This part carries a robot arm on its seat plate. Heights are from the seat; angles are about the arm's axis.

- Seat: four M8 screws from above, with 16 mm washers, on a 170 mm circle at 0, 90, 180 and 270 degrees. Two 8 mm dowels stand 8 mm proud at radius 82, at 45 and 225 degrees. The plate's own four M8 screws have heads 13 mm across, which stand 8 mm high inside the foot, at radius 59.4, at 45, 135, 225 and 315 degrees.
- Top face at 91 mm: the first joint's pilot, 115.9 mm across and 8 mm long; twelve M5 screws on a 133 mm circle from 15 degrees, 10 mm deep; two radial M6 dog-point screws at 90 and 270 degrees, 4.8 mm below the face.
- Cable gland M16 x 1.5, radial at 135 degrees, 26 mm up. Its leads rise through the middle.
- Earth lug with M5 screw from below, radius 77.5, at 112 degrees.

Worst moment 420 N m. Splashes. Thirty a year.

The shape is a hollow cone from a wide bolt circle to a narrower joint, so I turn it from heavy 6061 tube and mill the rest; a casting pattern for 30 a year gains little on a round part.

The base is 190 mm across and 12 mm thick under the M8 heads. Four pockets 18 mm wide let washers and key down from above and still leave 4 mm of wall to the 144 mm bore. At 420 N m the cone is stressed to about 3 MPa at its thinnest, and one bolt sees 420 / 0.17 = 2.5 kN.

The top bore of 116 mm locates the joint. One dowel gets a round hole and the other a slot 10 mm long, which only clocks the foot and forgives the dowels' distance. The wall is 12 mm thick at the gland, enough for its 10 mm thread, and a 28 mm flat seats its hexagon. The earth lug lies in a pocket 7 mm deep, clear of the seat.

The model, in build123d:

```python
"""Foot."""

import math
from functools import cache
from types import SimpleNamespace
from build123d import *

PITCH = {2: 0.4, 3: 0.5, 4: 0.7, 5: 0.8, 6: 1, 8: 1.25, 12: 1.75}
CORE = {2: 1.6, 3: 2.5, 4: 3.3, 5: 4.2, 6: 5, 8: 6.8}
FOOT_H = 91
LARGE_RING = SimpleNamespace(name="Large", r=75, band=13, skin=2, rim=5, m=5, grip=10, count=12, bolt_r=66.5, key=10, neck=61, port=58, twist=8, pilot=8, lock=(6, 16), lock_z=4.8, lock_angle=90)
FOOT_R, FOOT_T, FOOT_BOLT_R, FOOT_POCKET, FOOT_DOWEL, FOOT_DOWEL_DEPTH, FOOT_DOWELS = 95, 12, 85, 9, 8, 10, (45, 225)
FOOT_DOWEL_R = 82
FOOT_SLOT = 10
ENTRY_ANGLE = 135
ENTRY_R = 84
ENTRY_Z = 26
ENTRY_SEAT = 28
ENTRY_D = 16
FOOT_EARTH, EARTH_POCKET = (77.5, 112), (14, 7)  # radius and angle; width and depth
UP = (Align.CENTER, Align.CENTER, Align.MIN)
DOWN = (Align.CENTER, Align.CENTER, Align.MAX)


def chamfered(profile):
    """The corners of a turned profile of (r, z) or (r, z, chamfer)."""
    points = []
    for before, corner, after in zip(profile[-1:] + profile, profile, profile[1:] + profile[:1]):
        at = Vector(*corner[:2])
        points += [at + (Vector(*other[:2]) - at).normalized() * corner[2] for other in (before, after)] if len(corner) > 2 else [at]
    return [(p.X, p.Y) for p in points]


def half_section(profile):
    """A turned profile, ready to revolve about Z."""
    with BuildSketch(Plane.XZ) as sketch:
        Polygon(*chamfered(profile), align=None)
    return sketch.sketch


@cache
def blind_thread(m, grip):
    """A tapped hole down from z = 0 for a screw that goes in by grip, with its run-out and drill point."""
    thread, core = grip + 1.5 * PITCH[m], CORE[m] / 2
    drilled = thread + 2 * PITCH[m]
    with BuildPart() as hole:
        revolve(half_section([(0, 0), (m / 2, 0), (m / 2, -thread), (core, -thread), (core, -drilled), (0, -drilled - core * math.tan(math.radians(20)))]), Axis.Z)
    return hole.part


def blind_ream(d, depth):
    """A dowel's slip hole down from z = 0, with what the drill leaves below it."""
    core = d / 2 - 0.1
    with BuildPart() as hole:
        revolve(half_section([(0, 0), (d / 2 + 0.01, 0), (d / 2 + 0.01, -depth), (core, -depth), (core, -depth - 0.5), (0, -depth - 0.5 - core * math.tan(math.radians(20)))]), Axis.Z)
    return hole.part


def facing(at, way):
    """A place whose Z points along way."""
    return Plane(origin=at, z_dir=way).location


def circle_of(r, angles, z=0):
    return [Rot(0, 0, a) * Pos(r, 0, z) for a in angles]


def evenly(count, shift=0.5):
    return [(k + shift) * 360 / count for k in range(count)]


def coupling_bolts(ring, z=0):
    return circle_of(ring.bolt_r, evenly(ring.count), z)


def lock_places(ring, r):
    """On the axes of the alignment screws, looking outward."""
    return [Rot(0, 0, ring.lock_angle + half) * facing((r, 0, -ring.lock_z), (1, 0, 0)) for half in (0, 180)]


def lock_threads(ring):
    with BuildPart() as holes:
        with Locations(*lock_places(ring, ring.port - 1)):
            Cylinder(ring.lock[0] / 2, ring.r - ring.port + 3, align=UP)
    return holes.part


def foot_profile():
    ring = LARGE_RING
    return [(72, 0, 0.5), (FOOT_R, 0, 0.5), (FOOT_R, FOOT_T - 2), (FOOT_R - 5, FOOT_T + 2), (ring.r - 0.5, FOOT_H - 6), (ring.r - 0.5, FOOT_H, 0.3),
            (ring.port, FOOT_H, 0.4), (ring.port, FOOT_H - 18), (68, FOOT_H - 22), (72, 30)]


def entry_place():
    return Rot(0, 0, ENTRY_ANGLE) * facing((ENTRY_R, 0, ENTRY_Z), (1, 0, 0))


def foot_earth():
    """The seat of the earth lug in a pocket of the underside; x points to the axis."""
    return Rot(0, 0, FOOT_EARTH[1]) * Pos(FOOT_EARTH[0], 0, EARTH_POCKET[1]) * Rot(0, 180, 0)


ring = LARGE_RING
with BuildPart() as foot:
    revolve(half_section(foot_profile()), Axis.Z)
    with BuildSketch(Plane.XY.offset(FOOT_T)):  # pockets for the bolts' heads
        with PolarLocations(FOOT_BOLT_R + 10, 4):
            SlotCenterToCenter(20, 2 * FOOT_POCKET)
    extrude(amount=FOOT_H, mode=Mode.SUBTRACT)
    with PolarLocations(FOOT_BOLT_R, 4):
        Cylinder(4.25, FOOT_T, align=UP, mode=Mode.SUBTRACT)
    hole, slot = circle_of(FOOT_DOWEL_R, FOOT_DOWELS)
    with Locations(hole):
        add(blind_ream(FOOT_DOWEL, FOOT_DOWEL_DEPTH), rotation=(180, 0, 0), mode=Mode.SUBTRACT)
    with BuildSketch():  # the second dowel only clocks the foot
        with Locations(slot):
            SlotOverall(FOOT_SLOT, FOOT_DOWEL + 0.02)
    extrude(amount=FOOT_DOWEL_DEPTH, mode=Mode.SUBTRACT)
    with Locations(*coupling_bolts(ring, FOOT_H)):
        add(blind_thread(ring.m, ring.grip), mode=Mode.SUBTRACT)
    with Locations(entry_place()):
        Cylinder(ENTRY_D / 2, 25, align=DOWN, mode=Mode.SUBTRACT)
        Cylinder(ENTRY_SEAT / 2, 20, align=UP, mode=Mode.SUBTRACT)
    with Locations((0, 0, FOOT_H)):
        add(lock_threads(ring), mode=Mode.SUBTRACT)
    with BuildSketch(foot_earth()):
        SlotCenterPoint((8, 0), (0, 0), EARTH_POCKET[0])
    extrude(amount=EARTH_POCKET[1], mode=Mode.SUBTRACT)
    with Locations(foot_earth()):
        add(blind_thread(5, 7.5), mode=Mode.SUBTRACT)

result = foot.part
```
